This is the non-turning ring of a model helicopter's swashplate. Three servos push and tilt it, and a bearing passes the motion to the turning ring inside. Heights are from the tilt centre.

- Bearing 8 x 12 x 2.5, centred 4.15 below, bonded in from above.
- Three link balls with M1.4 studs, centres at radius 17, height 0, 120° apart; each ball's seat is 2.8 inward of its centre.
- The turning ring is 13.4 across above −2.4, and its own balls sweep out to radius 10.8 at height 0.
- Servo links hang from the outer balls. Their shanks are 2.8 thick and lean up to 24° toward the shaft.
- Up to 12 N at each ball.
- 3,000 a year.

The balls belong at the tilt centre's height, but the bearing lies below it. So the ring sits low, and three arms end in upright posts that lift the ball seats to height 0. I mill it from 6061-T6 in one piece.

The rim is 14.4 across and 3.2 high, with a 12.02 seat for retaining compound and a 0.7 mm lip under the bearing. The posts are 3.4 wide and 2.2 thick, from radius 12 to 14.2, so the turning balls pass 1.2 mm inside them. The M1.4 threads go right through the posts.

A link leaning 24° would bring its shank to about radius 12.7 at the level of the ring's floor, and so into a straight post. The feet are therefore cut back at 30° from 2.5 mm below centre, to radius 12.1. At 24° the upper edge of the cut is 2.8·cos 24° − 2.5·sin 24° = 1.54 mm from the link's axis, and so clears the shank by 0.14 mm. If the cut started 3 mm below centre, the shank would run 0.06 mm into that edge, and the link would be free only to 23°.

The model, in build123d:

```python
"""Swash outer ring."""

import math
from build123d import *

Z = Vector(0, 0, 1)
M1_4, M1_6, M2, M2_5 = 1.4, 1.6, 2, 2.5
PITCH = {M1_4: 0.3, M1_6: 0.35, M2: 0.4, M2_5: 0.45}
CORE = {M1_4: 1.1, M1_6: 1.25, M2: 1.6, M2_5: 2.05}
SWASH_BEARING = (8, 12, 2.5, 2.5)
LEAD_IN = 0.3
BONDED = 0.02
BALL_STAND = 2.8
ARM_T = 2.2
OUTER_BALL = 17
SWASH_ARMS = (60, 180, 300)
SWASH_BEARING_Z, SWASH_FLOOR, SWASH_RIM, SWASH_POST, SWASH_ARM_T = -5.4, -6.1, 14.4, 3.4, 2.9
RELIEF_Z, RELIEF_ANGLE = -2.5, 30  # each post's foot is cut back, so that its servo link can lean 24 degrees toward it; -3 would allow only 23


def frame(origin, z=Z, x=None):
    return Location(Plane(Vector(origin), x_dir=x, z_dir=Vector(z)))


def outline(points):
    """A sketch through (u, v) or (u, v, corner radius)."""
    with BuildSketch() as sketch:
        Polygon(*[p[:2] for p in points], align=None)
        for p in points:
            if len(p) == 3:
                fillet(sketch.vertices().sort_by_distance((*p[:2], 0))[0], p[2])
    return sketch.sketch


def oblong(u0, u1, v0, v1, r=None):
    return outline([(u, v, r) if r else (u, v) for u, v in ((u0, v0), (u1, v0), (u1, v1), (u0, v1))])


def along_z(sketch, z0, z1, mode=Mode.ADD, taper=0):
    """Extrudes a sketch in x, y."""
    extrude(sketch.moved(Pos(0, 0, z0)), abs(z1 - z0), dir=Z * math.copysign(1, z1 - z0), taper=taper, mode=mode)


def peg(d, at, way, length, mode=Mode.ADD):
    with Locations(frame(at, way)):
        Cylinder(d / 2, length, align=(Align.CENTER, Align.CENTER, Align.MIN), mode=mode)


def bore(d, at, way, depth):
    peg(d, at, way, depth, Mode.SUBTRACT)


def cone(d0, d1, at, way, length, mode=Mode.ADD):
    with Locations(frame(at, way)):
        Cone(d0 / 2, d1 / 2, length, align=(Align.CENTER, Align.CENTER, Align.MIN), mode=mode)


def lead_in(d, at, way, size=LEAD_IN):
    cone(d + 2 * size, d, at, way, size, Mode.SUBTRACT)


def seat_bore(d, at, way, depth):
    bore(d, at, way, depth)
    lead_in(d, at, way)


def tap(holes):
    """Tapped holes (thread, mouth, way, depth, blind); a blind one is drilled two pitches deeper."""
    for d, at, way, depth, blind in holes:
        bore(d, at, way, depth)
        if blind:
            bore(CORE[d], at, way, depth + 2 * PITCH[d])


SWASH_BEARING_TOP = SWASH_BEARING_Z + SWASH_BEARING[2]
polar = lambda r, angle, z=0: Vector(r * math.cos(math.radians(angle)), r * math.sin(math.radians(angle)), z)
POST_R = OUTER_BALL - BALL_STAND
FOOT_R = POST_R - (RELIEF_Z - SWASH_FLOOR) * math.tan(math.radians(RELIEF_ANGLE))
SWASH_OUTER_TAPS = [(M1_4, polar(POST_R, a), polar(-1, a), ARM_T, False) for a in SWASH_ARMS]

with BuildPart() as ring:
    peg(SWASH_RIM, (0, 0, SWASH_FLOOR), Z, SWASH_BEARING_TOP - SWASH_FLOOR)
    for angle in SWASH_ARMS:
        along_z(outline([(0, -3.6), (POST_R, -SWASH_POST / 2), (POST_R, SWASH_POST / 2), (0, 3.6)]).moved(Rot(0, 0, angle)), SWASH_FLOOR, SWASH_FLOOR + SWASH_ARM_T)
        along_z(oblong(POST_R - ARM_T, POST_R, -SWASH_POST / 2, SWASH_POST / 2).moved(Rot(0, 0, angle)), SWASH_FLOOR, SWASH_POST / 2)
        extrude(outline([(FOOT_R, SWASH_FLOOR), (POST_R, SWASH_FLOOR), (POST_R, RELIEF_Z)]).moved(Rot(90, 0, 0)).moved(Rot(0, 0, angle)), SWASH_POST, both=True, mode=Mode.SUBTRACT)
    seat_bore(SWASH_BEARING[1] + BONDED, (0, 0, SWASH_BEARING_TOP), -Z, SWASH_BEARING[2])
    bore(SWASH_BEARING[1] - 1, (0, 0, SWASH_FLOOR), Z, SWASH_BEARING[2])
    tap(SWASH_OUTER_TAPS)

result = ring.part
```
